Four spray rods hang under the motor pods of a drone, and each needs a mount; that makes 2,000 a year. Take the pod's underside as z 0, on the rod's axis. It is made up of the tips of cooling fins, about 2 mm wide at 5.5 mm pitch, and of four 8 mm bosses level with them. The bosses have M3 threads on a 14.5 mm radius, at 90° spacing, 7 mm deep.

The rod is an aluminium tube, 16 mm outside and 13 mm inside. Its top end should sit at z -4, and it has a 3.4 mm cross hole 9 mm below that end, in line with two opposite threads. A hose enters the rod through a slot in its side that starts 53 mm below the top end and must stay clear. The nozzle's tip is at z -260 and gets brushed by the crop with up to 20 N from any side. The rod has to come off for service. Spray and wash water run over everything.

A 20 N knock at the tip makes 5.2 N m at the pod's face. The mount is a flanged sleeve moulded in PA6-GF30, with the rod's socket drilled afterwards so that it is straight and parallel.

The sleeve is 56 mm long and holds 52 mm of the rod, ending 1 mm above the hose slot. A long socket takes the knock as a pair of side forces, and the M3 cross bolt only keeps the rod from dropping or turning. The socket is 16.2 mm with a lead-in, and the drill's cone stops the rod at z -4. Above that the bore stays open.

The flange is 37 mm across and 3.5 mm thick. Four ribs between the screws stiffen the corner. The knock bends the sleeve most where it meets the flange, and glass-filled nylon cracks from sharp corners, so this one has a 0.5 mm radius. The sleeve is 22 mm at the flange to make room for it; at 22.7 mm the screw heads would end only 0.3 mm from the sleeve. Each 5.7 mm head has a flat seat 6 mm across, and the sleeve has half a degree of draft. A 1 mm radius would run 0.35 mm under the heads. At the cross hole the bending stress is only about 9 MPa. At the flange it is about 7 MPa, which the small radius raises some 2.5 times, to about 17 MPa; damp glass-filled nylon breaks at about 100 MPa.

The part in build123d (millimetres):

```python
"""Rod mount. Its top face is z = 0."""

import math
from build123d import *

DRAFT = 0.6
SOCKET_PLAY, LEAD_IN = 0.2, 0.8  # the rod's play in its socket, on the diameter, and the lead-in at the socket's mouth
POD_BOTTOM = -10
COVER_T = 2.5
FIN_H = 4.5
MOUNT_SCREWS = [(14.5, 0), (0, 14.5), (-14.5, 0), (0, -14.5)]
ROD_D, ROD_WALL, ROD_TOP = 16, 1.5, -21
MOUNT_Z = POD_BOTTOM - COVER_T - FIN_H
MOUNT_D, MOUNT_L, MOUNT_FLANGE_D, MOUNT_SCREW_Z = 21.5, 56, 37, -30
MOUNT_CORNER_R = 0.5  # between sleeve and flange; it ends where the screw heads' flat seats begin


def lean(height, draft=DRAFT):
    return abs(height) * math.tan(math.radians(draft))


def oblong(x0, x1, y0, y1):
    return [(x0, y0), (x1, y0), (x1, y1), (x0, y1)]


def inset(points, by):
    """The outline with every side moved inward."""
    ring = [Vector(*p) for p in points]
    turn = math.copysign(1, sum(a.cross(b).Z for a, b in zip(ring, ring[1:] + ring[:1])))
    moved = []
    for a, b, c in zip(ring[-1:] + ring[:-1], ring, ring[1:] + ring[:1]):
        m, n = (Vector(0, 0, turn).cross(side.normalized()) for side in (b - a, c - b))
        corner = b + (m + n) * (by / (1 + m.dot(n)))
        moved.append((corner.X, corner.Y))
    return moved


def profile(points, radius=0, on=Plane.XY, at=0):
    """A sketch of the outline with rounded corners, on a plane at a height."""
    with BuildSketch() as sketch:
        Polygon(*points, align=None)
        if radius:
            fillet(sketch.vertices(), radius)
    return on.offset(at) * sketch.sketch


def prism(points, start, end, draft=0, radius=0, on=Plane.XY, mode=Mode.ADD):
    """Extrudes an outline from start to end; with draft it narrows on the way."""
    if not draft:
        return extrude(profile(points, radius, on, start), amount=abs(end - start), dir=on.z_dir * (end - start), mode=mode)
    step = lean(end - start, draft)
    far = profile(inset(points, step), radius and max(radius - step, 0.2), on, end)
    return loft([profile(points, radius, on, start).face(), far.face()], ruled=True, mode=mode)


def turned(points, on=Plane.XY, mode=Mode.ADD):
    """Revolves (radius, height) points about the plane's normal."""
    side = Plane(on.origin, x_dir=on.x_dir, z_dir=-on.y_dir)
    return revolve(profile(points, on=side), Axis(on.origin, on.z_dir), mode=mode)


def rounds(spots, d, start, end, draft=0, on=Plane.XY, mode=Mode.ADD):
    """Round bosses or pins at the spots, from start to end."""
    way = on.z_dir * math.copysign(1, end - start)
    with Locations(*[Plane(on.from_local_coords((u, v, start)), x_dir=on.x_dir, z_dir=way) for u, v in spots]):
        if draft:
            return Cone(d / 2, d / 2 - lean(end - start, draft), abs(end - start), align=UPRIGHT, mode=mode)
        return Cylinder(d / 2, abs(end - start), align=UPRIGHT, mode=mode)


def holes(spots, d, start, end, draft=0, on=Plane.XY):
    return rounds(spots, d, start, end, draft, on, Mode.SUBTRACT)


def tube_socket(tube, depth, on, stop=0):
    """A drilled socket for a tube, with a lead-in; the plane lies in its mouth and faces inward. The drill's cone is the tube's stop, round a hole of that size."""
    r = (tube + SOCKET_PLAY) / 2
    floor = [(stop / 2, depth + lean(r - stop / 2, 31)), (0, depth + lean(r - stop / 2, 31))] if stop else [(0, depth)]
    turned([(0, 0), (r + LEAD_IN, 0), (r, LEAD_IN), (r, depth), *floor], on, mode=CUT)


UPRIGHT = (Align.CENTER, Align.CENTER, Align.MIN)
CENTRE = [(0, 0)]
ALONG_Y = Plane.XZ  # u = x, v = z, height = -y
CUT = Mode.SUBTRACT
ASIDE = Mode.PRIVATE
drilled = True

seat = ROD_TOP - MOUNT_Z
with BuildPart() as mount:
    turned([(0, 0), (MOUNT_FLANGE_D / 2, 0), (MOUNT_FLANGE_D / 2 - 0.2, -3.5), (MOUNT_D / 2 + 0.25, -3.5), (MOUNT_D / 2 - 0.2, 0.6 - MOUNT_L), (MOUNT_D / 2 - 0.8, -MOUNT_L), (0, -MOUNT_L)])
    # Of the circles, the two at the sleeve's mouth are smaller than the one at the flange
    fillet(mount.edges().filter_by(GeomType.CIRCLE).group_by(SortBy.RADIUS)[2], MOUNT_CORNER_R)
    rib = prism(oblong(MOUNT_D / 2 - 1, MOUNT_FLANGE_D / 2 - 1.5, -1.5, 1.5), -3, -8, draft=6, mode=ASIDE)
    with PolarLocations(0, 4, start_angle=45):
        add(rib)
    holes(MOUNT_SCREWS, 3.4, 0, -3.5)
    holes(CENTRE, ROD_D - 2 * ROD_WALL, 0, seat, draft=DRAFT)
    if drilled:
        tube_socket(ROD_D, MOUNT_L + seat, Plane.XY.offset(-MOUNT_L), stop=ROD_D - 2 * ROD_WALL - 0.4)
        holes([(0, MOUNT_SCREW_Z - MOUNT_Z)], 3.4, -MOUNT_D, MOUNT_D, on=ALONG_Y)
    else:
        holes(CENTRE, ROD_D - 0.1, -MOUNT_L, seat + 0.1, draft=0.55)

result = mount.part
```
